The part rides on four guide blocks and carries an overhung shelf that lifts a vacuum cap shut. Build rate: 30 a year.

Coordinates start at the drive screw's axis, y backward, z = 0 at the underside of the nut's block.

- Guide blocks: front faces at y = -6, centres x = ±52, z = 25 and 87; each has M4 threads, 5.5 mm deep, on a 26 mm square.
- Nut's block: x ±26, y -20 to 19, z 0 to 30; M5 threads in its front at x = ±20.5, z = 7 and 23. The nut's flange and grease nipple rise above it to z = 51, within x ±24.
- Shelf: rests at z = 109, with M6 screws from above at x = ±52, y = -17.5.
- Two shelf ribs, 10 mm wide, at x = ±56: rear faces at y = -29, each with one M5 thread at z = 46.

The shelf pushes up with at most 600 N, 167 mm in front of the screw.

The overhung push decides the layout: 600 N x 167 mm = 100 N m, which the guide blocks take over their 62 mm spacing as 1.6 kN a pair. Each block's four M4 screws then share 0.8 kN. One stiff plate must tie blocks, nut and shelf together, so I mill it from 6061-T6 and anodise it.

It is 148 x 109 x 23 mm, filling the space between the blocks' faces and the ribs. A channel, 54 mm wide and 14 mm deep, runs the full height of the back. It houses the nut and leaves a 9 mm web to bolt its block to.

Sixteen M4 holes for the guide blocks and four M5 holes for the nut's block are counterbored from the front. The ribs' two M5 screws enter from the back, with heads sunk 6 mm so that the guide blocks lie flat. Two M6 threads, 15 mm deep, in the top edge hold the shelf.

The guide blocks' face and the channel are cut in one set-up, so nut and rails stay parallel.

The model, in CadQuery:

```python
"""Loading carriage."""

import cadquery as cq

SIDES = (-1, 1)
BED_FACE, GUIDE_H, CARRIAGE_T = 22, 28, 23
CARRIAGE_BACK = BED_FACE - GUIDE_H
CARRIAGE_FACE = CARRIAGE_BACK - CARRIAGE_T
BLOCK_HOLES = 26
NUT_FLAT = 20
NUT_BLOCK_HOLES = [(x, z) for x in (-20.5, 20.5) for z in (7, 23)]
LOAD_X = 70
LOAD_RAIL_X = 52
LOAD_CARRIAGE = (616, 725)
LOAD_BLOCKS = (641, 703)
RIB_X = 56
RIB_TIE = 662  # a screw ties each rib to the carriage, between the runners' screws
CLEAR = {3: 3.4, 4: 4.5, 5: 5.5, 6: 6.6}
PITCH = {3: 0.5, 4: 0.7, 5: 0.8, 6: 1, 8: 1.25, 12: 1.75}
CAP_HEAD = {3: (5.5, 3, 2.5), 4: (7, 4, 3), 5: (8.5, 5, 4), 6: (10, 6, 5)}

BOTTOM, TOP = LOAD_CARRIAGE
HEIGHT = TOP - BOTTOM


def runner_holes(rail_x, heights):
    return [
        (s * rail_x + i * BLOCK_HOLES / 2, z + j * BLOCK_HOLES / 2)
        for s in SIDES
        for z in heights
        for i in SIDES
        for j in SIDES
    ]


front = cq.Workplane("XZ", origin=(0, CARRIAGE_FACE, 0))
back = cq.Workplane("ZX", origin=(0, CARRIAGE_BACK, 0))
top = cq.Workplane("XY", origin=(0, CARRIAGE_FACE + CARRIAGE_T / 2, HEIGHT))

# The plate on four runners, from z = 0, with a channel for the nut.
plate = cq.Workplane(origin=(0, CARRIAGE_FACE, 0)).box(
    2 * (LOAD_X + 4), CARRIAGE_T, HEIGHT, centered=(True, False, False)
)
channel = cq.Workplane(origin=(0, -NUT_FLAT, 0)).box(
    54, NUT_FLAT, HEIGHT, centered=(True, False, False)
)

piece = (
    plate.cut(channel)
    .copyWorkplane(front)
    .pushPoints(runner_holes(LOAD_RAIL_X, [z - BOTTOM for z in LOAD_BLOCKS]))
    .cboreHole(CLEAR[4], CAP_HEAD[4][0] + 1, 7)
    .copyWorkplane(front)
    .pushPoints(NUT_BLOCK_HOLES)
    .cboreHole(CLEAR[5], CAP_HEAD[5][0] + 1, 5)
)

# Blind threads; the core hole runs three pitches further.
shelf_screws = [(s * LOAD_RAIL_X, 0) for s in SIDES]
piece = (
    piece.copyWorkplane(top)
    .pushPoints(shelf_screws)
    .hole(6, 15)
    .copyWorkplane(top)
    .pushPoints(shelf_screws)
    .hole(6 - PITCH[6], 15 + 3 * PITCH[6])
)

piece = (
    piece.copyWorkplane(back)
    .pushPoints([(RIB_TIE - BOTTOM, s * RIB_X) for s in SIDES])
    .cboreHole(CLEAR[5], CAP_HEAD[5][0] + 1, 6)
)

result = piece
```
